- Carries a 0.75 kg sensor head on a robot arm's wrist, and is clamped to a trestle for launch.
- Datum: the wrist's output face, z = 0, axis at x = 0; the bracket hangs below.
- Wrist: disc Ø57, M2.5 threads every 22.5° on Ø52, recess Ø38 × 2.5 with a Ø2.5 dowel hole on Ø30, 15° from +x toward +y; screw heads within Ø22.5.
- Head: heel face at x = 75, 20 wide, z = −17 to 4, two Ø2.5 dowels at y = ±6, z = −4. M3 screws: two into the heel (y = ±5, z = −13.5), two from the head (y = ±11, z = 8.5). Its centre of mass is at x = 158.
- Trestle: two 90° cones at x = 44, y = ±17, with blunt tips, Ø2.6 at z = −8; an M3 rod between them pulls with 2 kN.
- Launch: 20 g. Three a year.

At launch the head pulls with 147 N, well beyond the cones, so the stretch from x = 44 to the head does the work. I mill the bracket from 7075-T6 as one piece: a plate, two edge ribs and an upright for the head.

The plate is 10.5 mm thick where the cones and the rod act, and 5 mm at part of the wrist's disc. It narrows from 59 to 34 mm toward the head. A pocket between the ribs saves mass and leaves a 3 mm floor. At its near end the moment is 147 × 103 = 15.1 N·m, and the stress about 75 MPa.

A spigot centres the bracket in the wrist's recess, and six M2.5 screws hold it.

The cone seats are hard anodised, so they neither wear nor weld to the cones in vacuum. Recesses on both sides keep the rod's nuts within the bracket.

CAD program (build123d, mm):

```python
"""Head bracket. From the wrist's output face, along +x to the head. Its cone seats are hard anodised."""

import math
from build123d import *

RANGES = ((0, 90), (-90, 90), (-225, 45))
CLEAR = {2: 2.4, 2.5: 2.9, 3: 3.4, 4: 4.5}
COUNTERBORE = {2: 4.2, 2.5: 5, 3: 6, 4: 8}
PILOT_PLAY = 0.04  # comes off each spigot
DOWEL_TIGHT, DOWEL_SLIP, DOWEL_DEPTH = 2.48, 2.53, 5
DISC_PCD = 52
OUTPUT_PILOT_R = 19
SPIGOT_H = 2.3
OUTPUT_PCD = 30
OUTPUT_DOWEL_AT = 105
DOG_AT = 11.25
DOG_HALF = 10.5
LUG_HALF = 9
OVERTRAVEL = 3  # degrees from the end of a range to its hard stop
LUG_AT = -11.25
DOG_TO_LUG = DOG_HALF + LUG_HALF + OVERTRAVEL
END_TURN = LUG_AT - DOG_TO_LUG - DOG_AT  # a joint's output angle at one end of its range
HEAD_ROOM_R = 11.8
BRACKET_T, BRACKET_THIN, BRACKET_START, BRACKET_STEP, BRACKET_KINK, BRACKET_END = 10.5, 5, -4, 13, 34, 75
BRACKET_HALF, BRACKET_END_HALF, BRACKET_WALL, BRACKET_FLOOR = 29.5, 17, 2.5, 3
UPRIGHT_T, UPRIGHT_H, RIB_START, RIB_H, POCKET_START, POCKET_END, POCKET_CORNER = 5, 12, 46, 6, 55, 64, 3.2
KERB_R, KERB_W, KERB_HALF = 29.5, 2, 60
BRACKET_SCREWS_AT = (-90, -67.5, -22.5, 22.5, 67.5, 90)
LOCK_X = 44
LOCK_RECESS_D = 18
LOCK_RECESS_Z = -3.5
KEEPER_ROOM_D = 10
KEEPER_SEAT = -7
CONES = [(0, -17), (0, 17)]
CONE_ANGLE = 45
CONE_R = 4.8
CONE_LAND = 0.5
CONE_GAP, CONE_PILOT, CONE_PILOT_DEPTH = 1.5, 2.9, 7
CONE_SLOPE = math.tan(math.radians(CONE_ANGLE))
CONE_SEAT_R = CONE_R - (CONE_GAP - CONE_LAND) * CONE_SLOPE
HEAD_DROP = 34
MOUNT_UPPER, MOUNT_LOWER = [(-11, 42.5), (11, 42.5)], [(-5, 20.5), (5, 20.5)]
HEEL_HALF = 10
HEEL_LOW = 17
HEEL_TOP = 38
MOUNT_DOWELS = [(-6, 30), (6, 30)]


def polar(r, angle):
    return r * math.cos(math.radians(angle)), r * math.sin(math.radians(angle))


def sector(inner, outer, middle, half, z):
    """A piece of a ring, lying at height z."""
    ends = [Vector(*polar(r, middle - half), z) for r in (inner, outer)]
    return Face.revolve(Edge.make_line(*ends), 2 * half, Axis.Z)


def holes(points, d, start, end, plane=Plane.XY):
    """Holes along the plane's normal, from start to end."""
    with Locations(*[plane.location * Pos(x, y, (start + end) / 2) for x, y in points]):
        Cylinder(d / 2, abs(end - start), mode=Mode.SUBTRACT)


def spigot(r):
    return r - PILOT_PLAY / 2


BRACKET_HOLES = [polar(DISC_PCD / 2, a) for a in BRACKET_SCREWS_AT]
CONE_SEATS = [(LOCK_X + x, y) for x, y in CONES]
SPOOL_TURN = (END_TURN + RANGES[0][0], END_TURN + RANGES[1][0], END_TURN - RANGES[2][1])
BRACKET_DOWEL = [polar(OUTPUT_PCD / 2, OUTPUT_DOWEL_AT + SPOOL_TURN[2])]


def bracket_plan():
    with BuildSketch() as plan:
        half = [(BRACKET_START, BRACKET_HALF), (BRACKET_KINK, BRACKET_HALF), (BRACKET_END - UPRIGHT_T, BRACKET_END_HALF), (BRACKET_END, BRACKET_END_HALF)]
        Polygon(*[(x, -y) for x, y in half], *reversed(half), align=None)
    return plan.sketch


upright = BRACKET_END - UPRIGHT_T
taper = (BRACKET_HALF - BRACKET_END_HALF) / (upright - BRACKET_KINK)
end = Plane.YZ.shift_origin((0, 0, -HEAD_DROP))
with BuildPart() as bracket:
    with BuildSketch(Plane.XZ):
        Polygon((BRACKET_START, -BRACKET_THIN), (BRACKET_STEP, -BRACKET_THIN), (BRACKET_STEP, -BRACKET_T), (BRACKET_END, -BRACKET_T), (BRACKET_END, UPRIGHT_H),
                (upright, UPRIGHT_H), (upright, RIB_H), (RIB_START, 0), (BRACKET_START, 0), align=None)
    extrude(amount=BRACKET_HALF, both=True)
    extrude(bracket_plan(), 2 * UPRIGHT_H, both=True, mode=Mode.INTERSECT)
    for floor, start, stop in ((0, BRACKET_KINK, upright), (BRACKET_FLOOR - BRACKET_T, POCKET_START, POCKET_END)):  # between the ribs, and the pocket below
        wide, narrow = [BRACKET_HALF - BRACKET_WALL - taper * (x - BRACKET_KINK) for x in (start, stop)]
        with BuildSketch(Plane.XY.offset(floor)) as pocket:
            Polygon((start, -wide), (stop, -narrow), (stop, narrow), (start, wide), align=None)
            fillet(pocket.vertices(), POCKET_CORNER)
        extrude(amount=3 * UPRIGHT_H, mode=Mode.SUBTRACT)
    with BuildSketch():  # the spigot, and the kerb round the joint's disc
        Circle(spigot(OUTPUT_PILOT_R))
        add(sector(KERB_R, KERB_R + KERB_W, 0, KERB_HALF, 0))
        add(bracket_plan(), mode=Mode.INTERSECT)
    extrude(amount=SPIGOT_H, dir=(0, 0, 1))
    with BuildSketch(end.offset(upright)):  # the upright goes on below, behind the head's heel
        with Locations((0, HEEL_LOW)):
            Rectangle(2 * HEEL_HALF, HEEL_TOP - HEEL_LOW, align=(Align.CENTER, Align.MIN))
    extrude(amount=UPRIGHT_T)
    holes([(0, 0)], 2 * HEAD_ROOM_R, -BRACKET_T, SPIGOT_H)
    holes(BRACKET_HOLES, CLEAR[2.5], -BRACKET_T, 0)
    holes([p for p in BRACKET_HOLES if p[0] > BRACKET_STEP], COUNTERBORE[2.5], -BRACKET_T, -BRACKET_THIN)
    holes(BRACKET_DOWEL, DOWEL_TIGHT, SPIGOT_H, SPIGOT_H - DOWEL_DEPTH)
    holes([(LOCK_X, 0)], CLEAR[3], -BRACKET_T, 0)
    holes([(LOCK_X, 0)], LOCK_RECESS_D, LOCK_RECESS_Z, 0)
    holes([(LOCK_X, 0)], KEEPER_ROOM_D, -BRACKET_T, KEEPER_SEAT)
    holes(CONE_SEATS, CONE_PILOT, -BRACKET_T, CONE_PILOT_DEPTH - BRACKET_T)
    with Locations(*[(x, y, -BRACKET_T) for x, y in CONE_SEATS]):
        Cone(CONE_SEAT_R, 0, CONE_SEAT_R / CONE_SLOPE, align=(Align.CENTER, Align.CENTER, Align.MIN), mode=Mode.SUBTRACT)
    holes(MOUNT_UPPER, 3, upright, BRACKET_END, end)
    holes(MOUNT_LOWER, CLEAR[3], upright, BRACKET_END, end)
    holes(MOUNT_DOWELS, DOWEL_SLIP, BRACKET_END - DOWEL_DEPTH, BRACKET_END, end)

result = bracket.part
```
